- The journal on which a robot's rear axle rocks, 4° each way, whenever a wheel meets a bump.
- Around it: two oiled bronze bushes, bore 12.05 mm, each 12 mm long. They measure 35.0 mm over their outer flanges.
- Through it: an M8 bolt.
- At its ends: two hard flat washers, 24 mm across, clamped onto it by the bolt with up to 10 kN.
- The axle must stay free when the bolt is tight, with about 0.5 mm of end play.
- Radial load: up to 150 N, shared by the bushes. Hard braking also tries to tip the axle fore and aft, and the two bushes resist that with up to 13 N·m.
- Indoors, no later greasing.
- 50 a year.

Clamping and turning must not meet here, so the sleeve takes the bolt's whole force and the bushes take none. Its length does that: 35.5 mm between the washers, 0.5 more than the bushes measure over their flanges.

I turn it from 303 stainless, which cuts cleanly and does not rust in the bushes. At 12 mm outside it has 0.05 mm of running clearance. The 8.2 mm bore passes the bolt closely and leaves a 1.9 mm wall.

That ring has 60 mm² of section, so 10 kN presses it to 166 N/mm², below the steel's yield of about 240. The bushes' middles are 23 mm apart, so in hard braking the worse one takes 75 + 13,000 / 23 = 640 N, or 640 / (12 × 12) = 4.4 N/mm². That is brief and modest for oiled bronze.

The model, in CadQuery:

```python
"""Pivot sleeve. The bolt clamps it between the thrust washers; the bushes run on it, and its length sets their end play"""

import cadquery as cq

PIVOT_D = 12
PIVOT_FLANGE = 3
PIVOT_END_PLAY = 0.5
PIVOT_HOLE_D = 8.2
LAND_W = 29
SLEEVE_L = LAND_W + 2 * PIVOT_FLANGE + PIVOT_END_PLAY
outside = PIVOT_D
bore = PIVOT_HOLE_D
length = SLEEVE_L

result = cq.Workplane("XY").circle(outside / 2).circle(bore / 2).extrude(length)
```
